Wanted: 3,000 a year of the upper housing half of a plate shaker, wiped with ethanol, that keeps spills out. In mm from the unit's centreline, 174 ahead of its rear edge, at bench level (y forward, z up), it meets the lower half at z 54.5, falling 2.3° forward, corners (±147,−160) and (±122,226), with screw posts up to z 82 at (±108,−76) and (±108,125); hubs 31 wide reach down to z 94, circling 2.5 about (0,52.75) and (±58,−55.25), below a table at z 103 with 3 mm pockets; a 2 mm deck plate, 248x296, topping z 101, has M3 screws at (±116,−120), (±112,0) and (±105,105). The panel, centred (0,186.5,79) and tilted 19°, takes a 0.26 mm film, a 140x23x1 window, two 50.3x19 displays at ±32, a 3 mm lamp 64.5 to the user's right of centre and 1 above it, five 12 mm keys 29.5 below centre and a board 9.65 deep on five 2.9 mm screws; a 49x42 inlet opening at x 66, z 55 crosses the seam. Inside it the power socket's steel bracket, 56 wide and 1.5 thick, stands from y −152 to −150.5 and up to z 79.5, and is to be held against the push on the plug.

Spills decide the top. The shell stays closed under the deck plate, 2.5 mm thick, with blind holes for the threaded inserts. The only openings there are for the three hubs, and each has a dam round it, 43 mm outside, rising to z 104. That is 3 mm above the deck and inside the table's pockets. The 39 mm bore leaves (39 − 31)/2 − 1.25 = 2.75 mm to the circling hub.

I mould it in ABS, with 3 mm outer walls and drafted sides. The panel's 19° tilt is the awkward feature: screw holes square to it would not draw. The board's bosses are therefore upright on one side and square to the panel on the other, and their 2.3 mm pilot holes are drilled afterwards.

The film lies in a seat 0.35 mm deep, which leaves room for adhesive, with the window's seat below it. The inlet opening is widest near the seam, so it needs no slide.

CAD program (FreeCAD, mm):

```python
"""Upper shell."""

import math
import FreeCAD as App
import Part
from FreeCAD import Vector


def sin(degrees):
    return math.sin(math.radians(degrees))


def cos(degrees):
    return math.cos(math.radians(degrees))


def both_sides(*points):
    return [(side * x, y) for x, y in points for side in (-1, 1)]


def at(x=0, y=0, z=0):
    return App.Placement(Vector(x, y, z), App.Rotation())


def placed(shape, placement):
    return shape.transformed(placement.toMatrix())


SEAM_PLAN = (147, -160, -14, 122, 226, 15, 3, 14)
DECK_PLAN = (131.5, -146, -13, 117, 142, 12, 2, 11)
DECK_PLATE_PLAN = (124, -136, -13, 110, 136, 11, 2, 6)
OVERLAY_PLAN = (104, -35, -11.5, 107, 21, -8, 0.5, 6)  # on the panel: lower edge first
WALL = 3
SEAM_Z = 54.5
SHOULDER_Z = 93
DECK_Z = 101
SEAM = App.Placement(Vector(0, 0, SEAM_Z), App.Rotation(Vector(1, 0, 0), -2.3))  # falls toward the front
SKIRT_LEAN, DECK_DRAFT = 2.8, 6
CREST_Y, NOSE_R, TAIL_R = 10, 780, 2400  # the shoulder's highest place, and its radii to front and rear
FACET, FACET_SLOPE = (136, 33, 80), (-0.065, -0.4)  # along each shoulder
LIP_IN, LIP_H, LIP_PLAY = 1.7, 2.5, 0.2  # tongue in the seam
TOWERS, TOWER_Z = both_sides((108, -76), (108, 125)), 82  # shell screws
INLET_X, INLET_Y, INLET_W, INLET_Z, INLET_H = 66, -152, 49, 55, 42
DECK_T = 2
LEDGE_T = 2.5
INSERT_D = 4
INSERT_HOLE = 7
LEDGE_Z = DECK_Z - DECK_T
DAM_BORE = 39
DAM_D = 43
DAM_Z = DECK_Z + 3
SPRUE, SPRUE_D, SPRUE_SPOT = (0, 0, LEDGE_Z), 4, 0.1  # spotted off under the deck plate
DECK_SCREWS = both_sides((116, -120), (112, 0), (105, 105))
PANEL_TILT = 19
PANEL = App.Placement(
    Vector(0, 186.5, 79),
    App.Rotation(Vector(1, 0, 0), -PANEL_TILT) * App.Rotation(Vector(0, 0, 1), 180),
)
PANEL_RIM, BROW_W, BROW_Y, BROW_H = 2.5, 100, 13, 7.5
FILM_SEAT = 0.35
DISPLAYS = both_sides((32, 0))
DISPLAY = (50.3, 19, 8)
WINDOW, WINDOW_T = (140, 23), 1  # one pane, glued under the overlay, seals the openings of both displays and of the lamp
KEYS, KEY_D, KEY_RISE = [(x, -29.5) for x in (-42, -22, 22, 42, 62)], 12, 0.3
LAMP, LAMP_D = (64.5, 1), 4
BUTTON_H = 9.5
BUTTON_PLAY = 0.1
BOARD_SEAT = PANEL * at(z=KEY_RISE - FILM_SEAT - BUTTON_PLAY - BUTTON_H)
BOSS_W = 5.8
PILOT_D = 2.3
PILOT_L = 7.2
PANEL_BOARD_HOLES = both_sides((75, 5.5), (75, -26)) + [(0, -28)]
BRACKET_W = 56
BRACKET_T = 1.5
BRACKET_Z = 30.5
BRACKET_H = 49
BRACKET_TOP, CHEEKS = BRACKET_Z + BRACKET_H, [INLET_X + side * (INLET_W / 2 + 1.2) for side in (-1, 1)]
SOCKET_Z = 61
THROW = 1.25
SHAFTS = [(0, 54), *both_sides((58, -54))]  # the driven one first
AXES = [(x, y - THROW) for x, y in SHAFTS]


def arc(centre, start, end):
    """The shorter arc round a centre."""
    middle = centre + (start + end - centre * 2).normalize() * (start - centre).Length
    return Part.Arc(start, middle, end).toShape()


def bowed(start, middle, end):
    """Centre and radius of a bowed edge, which runs anticlockwise round the outline; a hollow edge has a negative radius."""
    start, middle, end = [Vector(x, y, 0) for x, y in (start, middle, end)]
    circle = Part.Circle(start, middle, end)
    hollow = (middle - start).cross(end - middle).z < 0
    return circle.Center, (-circle.Radius if hollow else circle.Radius)


def rounded(bows, corners, inset):
    """Bowed edges, each with the round corner at its end; a hollow corner has a negative radius."""
    centres = []
    for i, ((x, y), radius) in enumerate(corners):
        (a, a_r), (b, b_r) = bows[i], bows[(i + 1) % len(bows)]
        a_r, b_r = abs(a_r - radius), abs(b_r - radius)
        distance = (b - a).Length
        along = (b - a).normalize()
        foot = (a_r ** 2 - b_r ** 2 + distance ** 2) / (2 * distance)
        across = Vector(-along.y, along.x, 0) * math.sqrt(a_r ** 2 - foot ** 2)
        base, corner = a + along * foot, Vector(x, y, 0)
        centres.append(min((base + across, base - across), key=lambda p: (p - corner).Length))
    ends = []
    for i, (centre, radius) in enumerate(bows):
        ends.append([centre + (c - centre).normalize() * abs(radius - inset) for c in (centres[i - 1], centres[i])])
    edges = []
    for i, (start, end) in enumerate(ends):
        edges.append(arc(bows[i][0], start, end))
        edges.append(arc(centres[i], end, ends[(i + 1) % len(ends)][0]))
    return Part.Wire(edges)


def plan_edges(plan):
    x0, y0, bow0, x1, y1, bow1, bow, radius = plan
    x, y = (x0 + x1) / 2 + bow, (y0 + y1) / 2
    points = [(-x0, y0), (0, y0 + bow0), (x0, y0), (x, y), (x1, y1), (0, y1 + bow1), (-x1, y1), (-x, y), (-x0, y0)]
    bows = [bowed(*points[n:n + 3]) for n in (0, 2, 4, 6)]
    corners = [(points[n], radius) for n in (2, 4, 6, 8)]
    return bows, corners


def outline(plan, inset=0):
    """Four bowed edges with round corners."""
    bows, corners = plan_edges(plan)
    return rounded(bows, corners, inset)


def rounded_rectangle(length, width, radius):
    x, y = length / 2 - radius, width / 2 - radius
    centres = [Vector(x, y, 0), Vector(-x, y, 0), Vector(-x, -y, 0), Vector(x, -y, 0)]
    ends = [
        [c + Vector(cos(a), sin(a), 0) * radius for a in (90 * n, 90 * n + 90)]
        for n, c in enumerate(centres)
    ]
    edges = []
    for n, (start, end) in enumerate(ends):
        edges.append(arc(centres[n], start, end))
        edges.append(Part.LineSegment(end, ends[(n + 1) % 4][0]).toShape())
    return Part.Wire(edges)


def prism(wire, placement, height):
    """Upright walls over a placed outline."""
    return Part.Face(placed(wire, placement)).extrude(Vector(0, 0, height))


def flared(x, y, z, length, width, height, flare):
    """A rectangular bar, centred on x and y, that widens away from z."""
    wires = []
    for h in (0, height):
        grow = abs(h) * sin(flare) / cos(flare)
        a, b = length / 2 + grow, width / 2 + grow
        corners = [(-a, -b), (a, -b), (a, b), (-a, b), (-a, -b)]
        wires.append(Part.makePolygon([Vector(x + dx, y + dy, z + h) for dx, dy in corners]))
    return Part.makeLoft(wires, True, True)


def edges_between(part, first, second):
    """Where the faces that pass the first test meet those that pass the second."""
    others = [edge for face in part.Faces if second(face) for edge in face.Edges]
    return [
        edge for face in part.Faces if first(face) for edge in face.Edges
        if any(edge.isSame(other) for other in others)
    ]


def normal(face):
    u0, u1, v0, v1 = face.ParameterRange
    return face.normalAt((u0 + u1) / 2, (v0 + v1) / 2)


def lies(face):
    return normal(face).z > 0.8


def stands(face):
    return abs(normal(face).z) < 0.55


def joint(body, first, second):
    """The edges of a fused body where its two parts meet."""
    edges = []
    for edge in body.Edges:
        middle = Part.Vertex(edge.valueAt((edge.FirstParameter + edge.LastParameter) / 2))
        if all(part.distToShape(middle)[0] < 0.01 for part in (second, first)):
            edges.append(edge)
    return edges


def post(d, height, x, y, z, draft=1):
    """A drafted boss or core pin, d across at its free end on z; its root lies at height from there."""
    ends = (d / 2, d / 2 + abs(height) * sin(draft))
    return Part.makeCone(*ends, abs(height), Vector(x, y, z), Vector(0, 0, 1 if height > 0 else -1))


def plinth_outline(inset):
    """The overlay's outline, with a brow toward the deck."""
    bows, corners = plan_edges(OVERLAY_PLAN)
    brow = bowed((BROW_W / 2, BROW_Y), (0, BROW_Y + BROW_H), (-BROW_W / 2, BROW_Y))
    bows[3:3] = [brow, bows[2]]
    corners[2:2] = [((BROW_W / 2, BROW_Y), -40), ((-BROW_W / 2, BROW_Y), -40)]
    return rounded(bows, corners, inset)


def upper_body(inset):
    """The upper shell as a solid; with an inset, the room inside it."""
    skirt = Part.makeLoft([
        placed(outline(SEAM_PLAN, inset), SEAM),
        placed(outline(SEAM_PLAN, inset + SKIRT_LEAN), at(z=SHOULDER_Z + 2)),
    ], True, True)

    def shoulder(radius, angle):
        return Vector(-160, CREST_Y + radius * sin(angle), SHOULDER_Z - inset - radius * (1 - cos(angle)))

    nose = [shoulder(NOSE_R - inset, angle) for angle in (0, 9, 18)]
    tail = [shoulder(TAIL_R - inset, angle) for angle in (-5, -2.5, 0)]
    below = Part.makePolygon([nose[2], Vector(-160, nose[2].y, 0), Vector(-160, tail[0].y, 0), tail[0]])
    profile = Part.Wire([Part.Arc(*nose).toShape(), *below.Edges, Part.Arc(*tail).toShape()])
    skirt = skirt.common(Part.Face(profile).extrude(Vector(320, 0, 0)))
    skirt = skirt.makeFillet(5 - inset, edges_between(skirt, lies, stands))
    for side in (-1, 1):
        outward = Vector(side, -FACET_SLOPE[0], -FACET_SLOPE[1]).normalize()
        origin = Vector(side * FACET[0], FACET[1], FACET[2]) - outward * inset
        beyond = Part.makeBox(600, 600, 200, Vector(-300, -300, 0))
        skirt = skirt.cut(placed(beyond, App.Placement(origin, App.Rotation(Vector(0, 0, 1), outward))))

    levels = (SHOULDER_Z - 22, LEDGE_Z - LEDGE_T if inset else DECK_Z)
    deck = Part.makeLoft([
        placed(outline(DECK_PLAN, inset + (z - DECK_Z + 12) * sin(DECK_DRAFT)), at(z=z)) for z in levels
    ], True, True)
    deck = deck.makeFillet(1 if inset else 3.5, [e for e in deck.Edges if e.CenterOfMass.z > levels[1] - 0.1])

    face = PANEL * at(z=-inset)
    plinth = Part.makeLoft([
        placed(plinth_outline(inset - PANEL_RIM), face),
        placed(plinth_outline(inset - PANEL_RIM - 1.5), at(z=-13) * face),
    ], True, True)
    if not inset:
        to_panel = PANEL.inverse()
        plinth = plinth.makeFillet(1.5, [e for e in plinth.Edges if abs(to_panel.multVec(e.CenterOfMass).z) < 0.1])

    body = skirt
    for raised, blend in ((deck, 2.5), (plinth, 1.5)):
        fused = body.fuse(raised)
        if not inset:
            fused = fused.makeFillet(blend, joint(fused, body, raised))
        body = fused
    return body


def upper_form():
    """The outside of the upper shell, with the dams and the seats of deck plate, overlay and window."""
    form = upper_body(0).cut(prism(outline(DECK_PLATE_PLAN, -0.3), at(z=LEDGE_Z), 2 * DECK_T))
    form = form.multiFuse([post(DAM_D, LEDGE_Z - DAM_Z, x, y, DAM_Z) for x, y in AXES])
    form = form.cut(prism(outline(OVERLAY_PLAN, -0.3), PANEL * at(z=-FILM_SEAT), 2))
    window = rounded_rectangle(WINDOW[0] + 0.8, WINDOW[1] + 1.2, 2)
    return form.cut(prism(window, PANEL * at(z=-FILM_SEAT - WINDOW_T), 2))


def inlet_window():
    # widest at the seam, for draft in both shells
    x, low, high = INLET_W / 2, INLET_Z - INLET_H / 2, INLET_Z + INLET_H / 2
    points = [(-x, low), (x, low), (x + 0.4, SOCKET_Z), (x, high), (-x, high), (-x - 0.4, SOCKET_Z), (-x, low)]
    start, depth = INLET_Y + 2, 27
    profile = Part.makePolygon([Vector(INLET_X + px, start, pz) for px, pz in points])
    window = Part.Face(profile).extrude(Vector(0, -depth, 0))
    corners = [
        e for e in window.Edges
        if abs(e.CenterOfMass.y - (start - depth / 2)) < 0.1 and abs(e.CenterOfMass.z - SOCKET_Z) > 1
    ]
    return window.makeFillet(3, corners)


def inlet_ribs(xs, tip, root):
    """Upright walls from the shell back to the bracket."""
    return [flared(x, INLET_Y - 1 - 22 / 2, tip, 1.5, 22, root - tip, 0.8) for x in xs]


def board_boss():
    """Square to the panel on one side and upright on the other, so that it draws."""
    high = BUTTON_H - WALL + 1
    lean = high * sin(PANEL_TILT) / cos(PANEL_TILT)
    return Part.makeLoft([
        rounded_rectangle(BOSS_W, BOSS_W, 2.5),
        placed(rounded_rectangle(BOSS_W + 0.3, BOSS_W + lean + 0.3, 2.5), at(0, lean / 2, high)),
    ], True)


def upper_moulding():
    # forks over the bracket take the push on the plug
    forks = Part.makeCompound([
        flared(x, INLET_Y + 5, BRACKET_TOP - 6, 1.2, 24, LEDGE_Z - BRACKET_TOP + 5, 0.6) for x in CHEEKS
    ])
    forks = forks.cut(flared(INLET_X, INLET_Y + BRACKET_T / 2, BRACKET_TOP + 1.5, BRACKET_W, BRACKET_T + 1.6, -8, 2))
    ribs = inlet_ribs(CHEEKS, SOCKET_Z + 0.5, SHOULDER_Z)
    ribs += [post(8, LEDGE_Z - 1 - TOWER_Z, x, y, TOWER_Z) for x, y in TOWERS]
    ribs += [post(7.6, INSERT_HOLE + 1, x, y, LEDGE_Z - INSERT_HOLE - 2) for x, y in DECK_SCREWS]
    ribs.append(post(SPRUE_D + 2, 1.5, SPRUE[0], SPRUE[1], SPRUE[2] - LEDGE_T - 0.6))
    ribs += [placed(board_boss(), BOARD_SEAT * at(x, y)) for x, y in PANEL_BOARD_HOLES]
    ribs = forks.multiFuse(ribs).common(upper_body(WALL / 2))

    shell = upper_form().cut(upper_body(WALL)).fuse(ribs).removeSplitter()
    lip = prism(outline(SEAM_PLAN, LIP_IN - LIP_PLAY), SEAM, LIP_H + 0.3)
    shell = shell.cut(lip.cut(prism(outline(SEAM_PLAN, WALL + 1), SEAM, LIP_H + 0.3)))

    holes = [
        Part.makeCylinder(INSERT_D / 2, INSERT_HOLE, Vector(x, y, LEDGE_Z - INSERT_HOLE)) for x, y in DECK_SCREWS
    ]
    holes += [post(DAM_BORE, LEDGE_Z - LEDGE_T - 0.1 - DAM_Z, x, y, DAM_Z) for x, y in AXES]
    holes += [post(3, -14.5, x, y, TOWER_Z + 14.5, 0.5) for x, y in TOWERS]
    shell = shell.cut(holes)

    openings = [
        placed(rounded_rectangle(DISPLAY[0] + 1.5, DISPLAY[1] + 2, 1), at(x, y)) for x, y in DISPLAYS
    ]
    # room for the film to flex
    openings += [Part.Wire(Part.makeCircle(KEY_D / 2 + 3, Vector(x, y, 0))) for x, y in KEYS]
    openings.append(Part.Wire(Part.makeCircle(LAMP_D / 2 + 0.8, Vector(LAMP[0], LAMP[1], 0))))
    below = at(z=-WALL) * PANEL * at(z=-WALL / 2)
    shell = shell.cut([prism(wire, below, 2 * WALL) for wire in openings])
    return shell.cut(inlet_window())


def drilled(d, depth):
    """A blind hole from z = 0 upward, with the drill's point."""
    return Part.makeCylinder(d / 2, depth).fuse(Part.makeCone(d / 2, 0, 0.3 * d, Vector(0, 0, depth)))


shell = upper_moulding()
shell = shell.cut([placed(drilled(PILOT_D, PILOT_L), BOARD_SEAT * at(x, y)) for x, y in PANEL_BOARD_HOLES])
spot = App.Placement(Vector(*SPRUE), App.Rotation(Vector(1, 0, 0), 180))
shell = shell.cut(placed(drilled(SPRUE_D, SPRUE_SPOT), spot))

result = shell.removeSplitter()
Part.show(result)
```
